A 14 mm cylinder bore in a pneumatic swivel unit ends in a flat aluminium face under a screwed-on cover. A slot 2.5 mm wide leads from the bore to an air line centred 9.2 mm from the bore's axis, and this part must seal bore and slot together against the outside at up to 8 bar. It lies in a recess 0.38 ±0.02 mm deep, formed by a 17.2 mm circle round the bore and a 6 mm circle round the air line. At the recess's floor the bore's edge has a 0.3 mm chamfer. The cover closes metal to metal over it, and the cover's 13.95 mm spigot passes through the middle. The air is filtered, the bore is greased, and 1,200 pieces are needed a year.

The recess fixes the gap, so the thickness sets the squeeze. Sheet of 0.5 mm is squeezed by 0.12 mm, or 24 %. With precision-calendered sheet held to ±0.05 mm the squeeze stays between 11 and 35 %; ordinary sheet varies too much for so thin a seal. NBR suits compressed air and grease.

Rubber hardly shrinks in volume, so it needs room to spread. The ring is 16 mm across in the 17.2 mm recess, which leaves 0.6 mm all round. Its hole matches the 14 mm bore, so the web is 1 mm wide; its outer 0.7 mm bears on the recess's floor, beyond the chamfer. A lobe 4.8 mm wide covers the slot with 1.15 mm to spare on each side and ends in a half circle round the air line.

The recess limits the lobe's width: where its two circles meet, it is only 5.61 mm across. A lobe of 5.6 mm couldn't spread there, and the cover would pinch it. The 4.8 mm lobe has 0.4 mm of room at each of these two corners and 0.6 mm round its end.

The piece is laser-cut, because a 1 mm web is too narrow for a steel-rule die.

CAD program (build123d, mm):

```python
"""Cover gasket."""

from build123d import *

BORE = 14
LINE_Y = 9.2
GASKET_T = 0.5
GASKET_LOBE = 4.8               # leaves 0.4 to spread at each corner where the recess's two circles meet
COVER_GASKET_D = 16


def gasket_shape(d, y, z):
    """A ring round the bore, with a lobe over the slot of the air line at y, z."""
    with BuildSketch() as sketch:
        Circle(d / 2)
        with Locations((y, z)):
            Circle(GASKET_LOBE / 2)
            Rectangle(y / 2, GASKET_LOBE, align=(Align.MAX, Align.CENTER))
        Circle(BORE / 2, mode=Mode.SUBTRACT)
    return sketch.sketch


with BuildPart() as part:
    extrude(gasket_shape(COVER_GASKET_D, LINE_Y, 0), GASKET_T)

result = part.part
```
